- A compression spring keeps a boom's haul rope tight. One of these parts sits in each end of it and keeps it straight.
- Spring: 36 mm outside, 28 mm inside, 265 mm free, 160 mm as set, solid at about 104 mm; 2.85 N/mm.
- An M8 bolt runs along the spring's axis and slides as the rope stretches.
- Behind one end stands a steel bracket with a 9 mm hole; behind the other, a 28 mm steel washer.
- The nearest bolt heads are 27 mm from the axis.
- Force: 300 N as set, up to 450 N if the boom snags. The coils must never close solid.
- Wet, warm air; no greasing.
- Needed: 240 a year.

A long, thin spring under 300 N bows sideways and rubs on its bolt. I fill it from both ends with a 26 mm barrel, which leaves 1 mm all round inside the coils.

The barrel is 66 mm long. Two of them meet at 132 mm, while the coils would close at about 104 mm, so the guides are the stop. They meet at 133 × 2.85 = 379 N. In a 450 N snag they carry the rest tip to tip, at under 2 MPa.

A flange 38 mm across and 5 mm thick seats the whole end coil. It stays 8 mm clear of the bolt heads. The tip tapers by 2 mm in radius over 3 mm, so it enters the coils easily. The 8.5 mm bore lets the M8 bolt slide.

Acetal slides on steel without grease and does not rust. The part is turned, drilled and parted off from bar.

The part in CadQuery (millimetres):

```python
"""Spring guide. One in each end of the spring: they keep it straight, and meet before it is solid."""

import cadquery as cq

SPRING_GUIDE_D, SPRING_GUIDE_L, SPRING_GUIDE_BORE, SPRING_SEAT_D, SPRING_SEAT_T = 26, 66, 8.5, 38, 5

SPRING_GUIDE_OUTSIDE = [(SPRING_SEAT_D / 2, -SPRING_SEAT_T), (SPRING_SEAT_D / 2, 0), (SPRING_GUIDE_D / 2, 0),
                        (SPRING_GUIDE_D / 2, SPRING_GUIDE_L - 3), (SPRING_GUIDE_D / 2 - 2, SPRING_GUIDE_L)]
corners = [(SPRING_GUIDE_BORE / 2, -SPRING_SEAT_T), *SPRING_GUIDE_OUTSIDE, (SPRING_GUIDE_BORE / 2, SPRING_GUIDE_L)]

result = cq.Workplane("XZ").polyline(corners).close().revolve(360, (0, 0, 0), (0, 1, 0))
```
